We want the upright that carries the driven end of a small winch drum inside a steel box.

All sizes are from the drum's axis. The box's floor is 194 mm below and reaches 174 mm ahead and 166 mm behind; a front wall stands 168 mm ahead. The lid is 200 mm above. The drum's reducer has a fixed flange of 196 mm with a 134 mm pilot, 8 mm high, and six M12 threads on a 166 mm circle, one of them straight above the axis. The hydraulic motor on its back has a flange that just fits a circle of 134.1 mm, and this flange must enter the upright. The drum's far end runs in a self-aligning bearing.

The rope pulls forward with 18 kN, up to 14 kN of it on this end, and the reducer's torque peaks at 2.2 kN m. Rain and mud get in. 15 a year.

A single plate, laser-cut from 15.88 mm S355 and welded to the floor along its foot, takes the load in its own plane. The foot is 310 mm long, from 150 mm ahead of the axis to 160 mm behind. Even without the torque's relief, 14 kN at 194 mm gives 2.7 kN m on a section modulus of 254 000 mm³, about 11 MPa.

The bolts carry the torque by friction. Six M12 with at least 37 kN each hold 6 × 37 × 0.15 × 0.083 = 2.8 kN m, above the 2.2 needed. Holding the rope's 14 kN as well uses up nearly all of that margin, so the clamped faces must stay free of paint.

The centre hole is 134.6 mm. That is loose on the pilot, but the far bearing aligns itself, so I save the boring. The motor's flange still enters, with only 0.25 mm to spare at its corners, if the reducer is centred. The loose pilot lets the reducer sit 0.3 mm off, and the corners would then foul by 0.05 mm. So the motor goes in while the reducer's six bolts are still loose, and they are tightened after it.

The top is 105 mm above the axis. It covers the reducer's flange and leaves 15 mm of plate over the highest bolt hole. Its corners are rounded to 50 mm.

CAD program (FreeCAD, mm):

```python
"""Traction drive cheek."""

from math import cos, radians, sin

import FreeCAD as App
import Part
from FreeCAD import Vector

T16 = 15.88
T19 = 19.05
CLEAR = {3: 3.4, 4: 4.5, 6: 6.6, 8: 9, 10: 11, 12: 13.5, 16: 17.5, 20: 22}
PILOT_PLAY = 0.6  # of a spigot in a laser-cut hole
CROWN = 105
DRUM_START = 50
LAND = 1
CORE_FACE = DRUM_START - LAND  # where a drum's drive flange begins
TRACTION_WIDTH = 130
TRACTION = dict(
    at=(-172, CORE_FACE + T19 + TRACTION_WIDTH / 2, 935), foot=725 + T16, base=150, back=160,
    spindle_circle=166, seat=134 + PILOT_PLAY, crown=CROWN, bolts=6, thread=12,
)


def ring(count, circle, start=0):
    """Points on a bolt circle."""
    turns = [radians(start + k * 360 / count) for k in range(count)]
    return [(circle / 2 * cos(a), circle / 2 * sin(a)) for a in turns]


def contour(points, t):
    """A solid from its corners; a third number is that corner's radius."""
    corners = [Vector(p[0], p[1], 0) for p in points]
    solid = Part.Face(Part.makePolygon(corners + corners[:1])).extrude(Vector(0, 0, t))
    for x, y, r in (p for p in points if len(p) == 3):
        middle = Vector(x, y, t / 2)
        solid = solid.makeFillet(r, [e for e in solid.Edges if e.CenterOfMass.distanceToPoint(middle) < 0.01])
    return solid


def pierce(solid, points, d, t):
    """Round holes through the plate."""
    return solid.cut([Part.makeCylinder(d / 2, t + 2, Vector(x, y, -1)) for x, y in points])


def plate(points, t, holes=()):
    """A flat plate with round holes, given as (points, diameter)."""
    part = contour(points, t)
    for centres, d in holes:
        part = pierce(part, centres, d, t)
    return part


def spindle_bolts(winch):
    return ring(winch["bolts"], winch["spindle_circle"], 180 / winch["bolts"])


def cheek_outline(winch, crown=CROWN):
    drop, base = winch["foot"] - winch["at"][2], winch["base"]
    return [(-base, drop), (winch["back"], drop), (winch["back"], -40), (crown, crown, 50), (-crown, crown, 50)]


winch = TRACTION

result = plate(cheek_outline(winch, winch["crown"]), T16, [([(0, 0)], winch["seat"]), (spindle_bolts(winch), CLEAR[winch["thread"]])])
Part.show(result)
```
